I need the operator-side beam of a 4 m welding station's bed, 20 a year. It sits between two 9.5 mm end plates that make up the 4,000 mm. Measure from its middle, right positive. A pedestal pad, 410 × 127 mm, is welded on top at +390; it brings up to 5.7 kN down and 3.6 kN m about the cross axis, and cables rise through it. M20 levelling feet stand at −1,955, 0 and +1,955, with 15.9 mm plates under the end and middle ones. Cross members 152 mm high butt against the inner side. Control cables run inside the beam from +1,740 to the pedestal, entering from the inner side 94 mm above the underside, and someone must reach them where they turn up. Cover sheets take M5 screws on top, 51 mm inward of the beam's centre line, at −550, −200, 150, 1,410, 1,687 and 1,965. Water must be able to drain. An M32 screw plug sits in the top at +1,952, 24 mm outward of the centre line.

The beam has to carry a pedestal and hide its cables, so a closed box does both. I use S235, 152.4 × 190.5 × 6.35 mm. Tube isn't stocked in that size, so two channels 3,981 mm long are folded from plate and butt-welded along the middle of the side walls. The box is then drilled and tapped in a jig.

The width leaves 12.7 mm on each side of the pad for its weld, and the height leaves 19 mm above and below the cross members. At the pedestal the 50 mm cable hole takes away part of the top wall. The section that remains has about 180,000 mm³, so 3.6 kN m gives 20 MPa. The 5.7 kN stands 390 mm from the middle foot, on a span of 1,955 mm, and adds at most 1.8 kN m or 10 MPa. Together that is 30 MPa, far below the steel's 235 MPa.

Two 80 mm holes in the inner wall, at 1,740 and 480 mm, let the cables in and a hand reach their turn. They lie near mid-height, where bending stress is low. The M20 threads run on into the foot plates, since 6.35 mm of wall alone is too short for them. An M12 drain hole is in the underside, and an M32 plug hole in the top near the right end.

The model, in FreeCAD:

```python
"""Front beam. The origin is in the middle of its length and section: x runs right, y inward and z up, with the underside at z = -95.25."""

import FreeCAD as App
import Part
from FreeCAD import Vector

T10 = 9.53
SOCKET_THREAD = 32


def grid(us, vs):
    return [(u, v) for u in us for v in vs]


BED_L, BED_UNDER, BEAM_H, BEAM_WALL = 4000, 113, 190.5, 6.35
BAY = 680
BEAM_W = 152.4
BEAM_L = BED_L - 2 * T10
BEAM_Z = BED_UNDER + BEAM_H / 2
BEAM_Y = (BAY + BEAM_W) / 2
FOOT_THREAD = 20
FRONT_FOOT_X = 1955
DECK_SCREW_Y = 365
MID_DECK, END_DECK = (-570, 170), (1390, 1985)
SOCKET_Z = 207
CABLE_HOLE = 50
HAND_HOLE = 80
ENTRY_X = 1740
HAND_X = 480
CAP_AT, DRAIN_X, DRAIN_THREAD = (1952, -440), 1742, 12
PED_X = 390


def on(points, z):
    return [(Vector(u, v, z), Vector(0, 0, -1)) for u, v in points]


def under(points, z):
    return [(Vector(u, v, z), Vector(0, 0, 1)) for u, v in points]


def rounded_bar(length, width, height, radius):
    bar = Part.makeBox(length, width, height, Vector(-length / 2, -width / 2, -height / 2))
    return bar.makeFillet(radius, [e for e in bar.Edges if e.BoundBox.XLength > length / 2])


def box_section(length, width, height, wall):
    outer = rounded_bar(length, width, height, 2 * wall)
    return outer.cut(rounded_bar(length, width - 2 * wall, height - 2 * wall, wall))


def drill(body, places, d, depth):
    """Each place is a point on the surface and the direction into the material."""
    return body.cut([Part.makeCylinder(d / 2, depth, at, into) for at, into in places])


def deck_row(deck):
    return [deck[0] + 20, sum(deck) / 2, deck[1] - 20]


def beam_wall(x, way, width=BEAM_W, middle=BEAM_Z):
    """On the inner (1) or the outer (-1) side of the beam, at the height where the cables enter."""
    return Vector(x, way * width / 2, SOCKET_Z - middle), Vector(0, -way, 0)


def long_beam(inward):
    beam = box_section(BEAM_L, BEAM_W, BEAM_H, BEAM_WALL)
    beam = drill(beam, on([(PED_X, 0)], BEAM_H / 2), CABLE_HOLE, BEAM_WALL)
    beam = drill(beam, [beam_wall(x, inward) for x in (ENTRY_X, HAND_X)], HAND_HOLE, BEAM_WALL)  # the leads' way in, and a hand hole at their turn
    return drill(beam, on(grid(deck_row(MID_DECK) + deck_row(END_DECK), [inward * (BEAM_Y - DECK_SCREW_Y)]), BEAM_H / 2), 5, BEAM_WALL)


part = long_beam(1)
part = drill(part, under(grid((-FRONT_FOOT_X, 0, FRONT_FOOT_X), [0]), -BEAM_H / 2), FOOT_THREAD, BEAM_WALL)  # tapped with the foot plates
part = drill(part, on([(CAP_AT[0], CAP_AT[1] + BEAM_Y)], BEAM_H / 2), SOCKET_THREAD, BEAM_WALL)
part = drill(part, under([(DRAIN_X, 0)], -BEAM_H / 2), DRAIN_THREAD, BEAM_WALL)

result = part
Part.show(result)
```
